Behind the front case of an electric cabinet lock, this piece carries the works and passes through the door. Origin: spindle axis at the door's face; Y up, Z outwards.

- Cutout X ±12.5, Y −124 to 26; sheet 1.3 to 2.4 mm. The lock must hang there unaided while it is screwed on.
- Case: 40 mm wide inside; 2.9 mm screws from behind at (±10.5, 43), (±10.5, 113), (±16.6, −26), (±12, −134.6).
- Board: back at Z 4.4; 2.5 mm peg holes at (−14.5, −66), (14.5, 80). From behind, a 13 × 7 mm plug at (0, −27) and jumpers at Y −21 must be reached. A 9 × 4.8 mm tamper switch at (0, 32) feels the door, and a beeper sounds through 3.6 mm holes in the rear clamp at (±7.4, 15).
- Motor: 12 × 10 × 24 mm, Y −64 to −40, axis Z −3. Its nut, with a 12.4 mm wide foot, must not turn.
- Catch: X ±15, Y −124.8 to −76.5, Z 2.15 to 8.5; slides down 4 mm against a 5.6 mm spring.
- Lever boss: reaches Z −6.8, onto a 5 mm buffer and a 4.8 × 9 mm switch.
- Spindle: 16 mm, turning.
- Rear clamp: #8-32 screws at (±6.35, −114), (0, 20), 960 N each.
- 20,000 a year.

One moulding in PA6-GF30 can locate all these pieces, so they are laid in from the open side and tested before the case goes on. A 2 mm plate closes the case, and a tub of 24.7 × 149.2 mm passes the cutout.

Two hooks at the tub's foot reach 1.6 mm behind the sheet. They sit 3.3 mm behind the door's face, which leaves 0.9 mm on the thickest door. The tub's upper end is raked by 1.4 mm so that it swings in after the hooks.

The clamp screws pull hard on thin plastic. Their 5.6 mm holes are open from inside for flanged inserts, so the pull seats the flange, and ribs carry it from the bosses to the walls.

Inside stand a cradle for the motor, a fence 12.9 mm wide for the nut's foot, a nest for the switch, guides for the catch and a seat for its spring. Pegs place the board.

The model, in CadQuery:

```python
"""Back plate."""

import cadquery as cq

DRAFT, WALL, RIB = 1, 2.2, 1.6
LENGTH = 274.64
WIDTH = 44.45
HEIGHT = 28.45
FOOT = -146
FOOT_R = 8
TOP = FOOT + LENGTH
FLOOR = 11
BRIDGE = (99, 107)
CUTOUT, CUTOUT_Y, DOOR = (25, 150), -49, (1.3, 2.4)  # swing handle cutout 150 x 25, in a door of this thickness
PLATE, TUB_WALL, TUB_BACK, TUB_STEP = 2, 1.7, (-13.3, -11.2), (-56, -43)
TUB_HALF, TUB_LOW, TUB_HIGH = CUTOUT[0] / 2 - 0.15, CUTOUT_Y - CUTOUT[1] / 2 + 0.4, CUTOUT_Y + CUTOUT[1] / 2 - 0.4
HOOK_X, HOOK_L, HOOK_T, HOOK_GAP, HOOK_RAMP, TUB_RAKE = 6, 2, 2, 3.3, 0.7, 1.4  # the lock is hooked in, tilted on its foot, and the raked end of the tub swings in
BRACKET_SCREWS = [(-6.35, -114, TUB_BACK[0]), (6.35, -114, TUB_BACK[0]), (0, 20, TUB_BACK[1])]
INSERT, INSERT_FLANGE = (5.6, 6.2), (7.9, 1)  # set from inside, so that the screws (0.8 N m) draw the flanges onto their bosses
FOOT_RIBS, HEAD_RIB, RIB_TOP = 2.5, 1.5, -0.5  # how far the ribs of the inserts' bosses lie off the screws, and where they end, clear of the catch
COVER_SCREWS = [(x, y) for y in (43, 113) for x in (-10.5, 10.5)]
SIDE_SCREWS, FOOT_SCREWS = [(-16.6, -26), (16.6, -26)], [(-12, -134.6), (12, -134.6)]
CASE_SCREWS = COVER_SCREWS + SIDE_SCREWS + FOOT_SCREWS
SCREW_SEAT = 2.6
CLEAR_D = 3.2
CUP_D = 9.6
SOUND_HOLES, SOUND_D, CRUSH = [(-7.4, 15), (7.4, 15)], 3.6, 0.08  # by so much the seats of motor, switch and board are tight
BOARD_Z = 4.4
BOARD_T = 1.6
TONGUE_HALF, TONGUE_HIGH, BOARD_TOP = 14, 125.6, BOARD_Z + BOARD_T
BOARD_PEGS = [(-14.5, -66), (14.5, 80)]
BOARD_PEG_D = 2.5
SOCKET_Y = -27
TAMPER_Y = 32
JOURNAL_D = 16
STROKE = 4
OVERRUN = 0.6
CATCH_HALF = 15
CATCH_LOW = -124.8
CATCH_HIGH = -76.5
CATCH_FRONT = FLOOR - WALL - 0.3
SPRING_D = 5.6
SPRING_L = 13
MOTOR, MOTOR_Y, MOTOR_Z, CRADLE_Y = (12, 10, 24), -64, -3, (-46, -60)
WORM_D = 6
PIP = 0.6
NUT_HALF = 6.2
NUT_TRAVEL = STROKE + 0.2
NUT_STOP = MOTOR_Y - 1.8
NUT_Y = CATCH_HIGH + 0.2 + PIP
TUB_FLOOR = TUB_BACK[0] + PLATE
SWITCH = (4.8, 9, 3.4)
SWITCH_AT, LEAD_X = (7, -90, TUB_FLOOR), 8.8  # pressed 2.1 with the lever pushed home, and 1.3 when it rests on the catch


def outline(half, low, high, r_low, r_high=0):
    """A rectangle on the centre line, with one corner radius below and another above."""
    corners = [(-half, low), (half, low), (half, high), (-half, high), (-half, low)]
    s = cq.Sketch().polygon(corners).vertices("<Y").fillet(r_low).reset()
    if r_high:
        s = s.vertices(">Y").fillet(r_high).reset()
    return s


def rectangles(places, width, length):
    return cq.Sketch().push(places).rect(width, length).reset()


def circles(places, d):
    return cq.Sketch().push(places).circle(d / 2).reset()


def pair(x, y):
    return [(-x, y), (x, y)]


def drafted(sketch, z0, z1, draft=DRAFT):
    """Extrudes a sketch from z0 to z1; it narrows on the way."""
    return cq.Workplane("XY", origin=(0, 0, z0)).placeSketch(sketch).extrude(z1 - z0, taper=draft)


def side_profile(points):
    return cq.Workplane("YZ").polyline(points).close().extrude(WIDTH, both=True)


def trough(half, low, high, r, rim, lift, rake=0):
    """A tub behind the door, deeper at the bottom; lift moves its floor toward the door, and rake slopes its upper end."""
    deep, shallow = (z + lift for z in TUB_BACK)
    tub = drafted(outline(half, low, high, r, r), rim, -20).intersect(
        side_profile([(FOOT, deep), (TUB_STEP[0], deep), (TUB_STEP[1], shallow), (TOP, shallow), (TOP, HEIGHT), (FOOT, HEIGHT)])
    )
    tub = (
        tub.faces()
        .filter(lambda f: abs(f.normalAt().z) < 0.1)
        .edges()
        .filter(lambda e: e.BoundingBox().zmax < shallow + 0.01)
        .fillet(r * 0.7)
    )
    if rake:
        tub = tub.cut(side_profile([(high - rake, shallow), (high, shallow), (high, -DOOR[1])]))
    return tub


def tub_room():
    return trough(TUB_HALF - TUB_WALL + 0.05, TUB_LOW + TUB_WALL, TUB_HIGH - TUB_WALL, 0.8, PLATE, PLATE, TUB_RAKE * 0.75)


edge = outline(WIDTH / 2 - WALL - 0.25, FOOT + 3.3, TOP - 5.8, FOOT_R - WALL, 1)
pins = (
    cq.Workplane("XY", origin=(0, 0, PLATE))
    .pushPoints(BOARD_PEGS)
    .circle((BOARD_PEG_D + CRUSH) / 2)
    .extrude(BOARD_TOP + 0.5 - PLATE)
    .faces(">Z")
    .edges()
    .chamfer(0.5)
)
body = (
    drafted(circles(CASE_SCREWS, CUP_D), PLATE, BOARD_Z, 3)
    .intersect(drafted(edge, 0, BOARD_Z))
    .union(drafted(edge, 0, PLATE))
    .union(drafted(outline(TONGUE_HALF + 0.4, BRIDGE[1], TONGUE_HIGH + 0.5, 1, 0.5), 0, PLATE))
    .union(drafted(circles(BOARD_PEGS, BOARD_PEG_D + 1.5), PLATE, BOARD_Z))
    .union(pins)
    .union(trough(TUB_HALF, TUB_LOW, TUB_HIGH, 2.5, 0, 0, TUB_RAKE))
)

# tabs that hook behind the door, with a lead-in
tabs = drafted(rectangles(pair(HOOK_X, TUB_LOW - HOOK_L / 2 + 0.5), 4, HOOK_L + 1), -HOOK_GAP, -HOOK_GAP - HOOK_T).cut(
    side_profile([(TUB_LOW - HOOK_L, -HOOK_GAP - HOOK_RAMP), (TUB_LOW, -HOOK_GAP), (TUB_LOW - HOOK_L, -HOOK_GAP)])
)
hook_windows = drafted(rectangles(pair(HOOK_X, TUB_LOW - 1.1), 4.6, 2.6), PLATE, -HOOK_GAP)
body = body.union(tabs).cut(hook_windows)

# motor cradle
cradle = (
    drafted(rectangles([(0, y) for y in CRADLE_Y], 16, RIB + 0.2), TUB_FLOOR, 1, 0.6)
    .union(drafted(rectangles([(0, MOTOR_Y + MOTOR[2] + 1.1)], 10, 1.8), TUB_FLOOR, MOTOR_Z - 2.8, 0.6))
    .union(drafted(rectangles([(0, (MOTOR_Y + NUT_STOP) / 2)], 16, MOTOR_Y - NUT_STOP), TUB_FLOOR, 1, 0.6))
    .cut(drafted(rectangles([(0, MOTOR_Y + MOTOR[2] / 2)], MOTOR[0] - CRUSH, MOTOR[2] - 3), PLATE, MOTOR_Z - MOTOR[1] / 2, 0))
    .cut(drafted(rectangles([(0, (MOTOR_Y + NUT_STOP) / 2)], 4.6, 4), PLATE, MOTOR_Z - 2.2))
)

# a fence that keeps the nut from turning, stops it, and parts it from the switch's leads
end = NUT_Y - NUT_TRAVEL - OVERRUN
fence = drafted(outline(NUT_HALF + 0.2 + RIB, end - RIB, NUT_STOP + 1, 1), TUB_FLOOR, MOTOR_Z - WORM_D / 2 - 0.5, 0.6).cut(
    drafted(outline(NUT_HALF + 0.25, end - 0.05, NUT_STOP + 2, 0.3), MOTOR_Z - WORM_D / 2 - 0.5, TUB_FLOOR, 0.6)
)

# the switch's nest
x, y, z = SWITCH_AT
nest = (
    drafted(rectangles([(x, y)], SWITCH[0] + 2 * RIB, SWITCH[1] + 2 * RIB), z, z + SWITCH[2] - 0.6)
    .cut(drafted(rectangles([(x, y)], SWITCH[0] - CRUSH, SWITCH[1] - CRUSH), 0, z, 0))
    .cut(drafted(rectangles([(LEAD_X + 1, y + SWITCH[1] / 2 + 1.5)], 4, 4), 0, z, 0))
)

room = tub_room().cut(cradle).cut(fence).cut(nest)
for x, y, z in BRACKET_SCREWS:
    room = room.cut(drafted(circles([(x, y)], 9.6), z, z + INSERT[1]))

# ribs, which carry the pull of the bracket's screws from the bosses to the walls
x, y, z = BRACKET_SCREWS[1]
ribs = drafted(rectangles([(0, y - FOOT_RIBS), (0, y + FOOT_RIBS)], CUTOUT[0], RIB + 0.2), z + PLATE, z + INSERT[1], 0.6).union(
    drafted(
        rectangles([(k * x, (y - FOOT_RIBS + TUB_LOW) / 2) for k in (-1, 0, 1)], RIB + 0.2, y - FOOT_RIBS - TUB_LOW),
        z + PLATE,
        RIB_TOP,
        0.6,
    )
)
x, y, z = BRACKET_SCREWS[2]
ribs = ribs.union(drafted(rectangles([(x, y - HEAD_RIB)], CUTOUT[0], RIB + 0.2), z + PLATE, RIB_TOP, 0.6))
body = body.cut(room.cut(ribs))

for x, y, z in BRACKET_SCREWS:
    body = body.cut(drafted(circles([(x, y)], INSERT[0]), z, z + INSERT[1], 0))
    body = body.cut(drafted(circles([(x, y)], INSERT_FLANGE[0] + 0.35), PLATE, z + INSERT[1], 0.6))  # way in for the insert

# guides and upper stop of the catch
guides = (
    rectangles(pair(CATCH_HALF - 0.5, (CATCH_HIGH + CATCH_LOW + RIB) / 2), 4.7, CATCH_HIGH - CATCH_LOW + RIB)
    .push([(0, (FOOT + CATCH_HIGH) / 2)])
    .rect(2 * (CATCH_HALF + 0.25), CATCH_HIGH - FOOT, mode="s")
    .reset()
)
body = body.union(drafted(guides, PLATE, CATCH_FRONT - 1))

# seat of the catch spring, and the catch's lower stop
seat = (
    outline(SPRING_D / 2 + 1.9, CATCH_LOW - SPRING_L - RIB, CATCH_LOW - STROKE - OVERRUN - 0.1, 1)
    .push([(0, CATCH_LOW - SPRING_L / 2)])
    .rect(SPRING_D + 0.6, SPRING_L, mode="s")
    .reset()
)
body = body.union(drafted(seat, PLATE, CATCH_FRONT - 0.4, 0.6))

# screw recesses
body = body.cut(drafted(circles(CASE_SCREWS, 6.2), 0, SCREW_SEAT))
body = body.cut(drafted(rectangles([(x * 1.2, y) for x, y in SIDE_SCREWS], 5, 5.6), 0, SCREW_SEAT))

for opening in (
    circles(CASE_SCREWS, CLEAR_D),
    circles([(0, 0)], JOURNAL_D + 0.3),
    circles(SOUND_HOLES, SOUND_D),
    outline(9, SOCKET_Y - 5, -14, 1.5, 1.5),  # window for the plug and the jumpers
    rectangles([(0, TAMPER_Y)], SWITCH[1] + 0.6, SWITCH[0] + 0.6),
):
    body = body.cut(drafted(opening, -20, 20, 0))

result = body
```
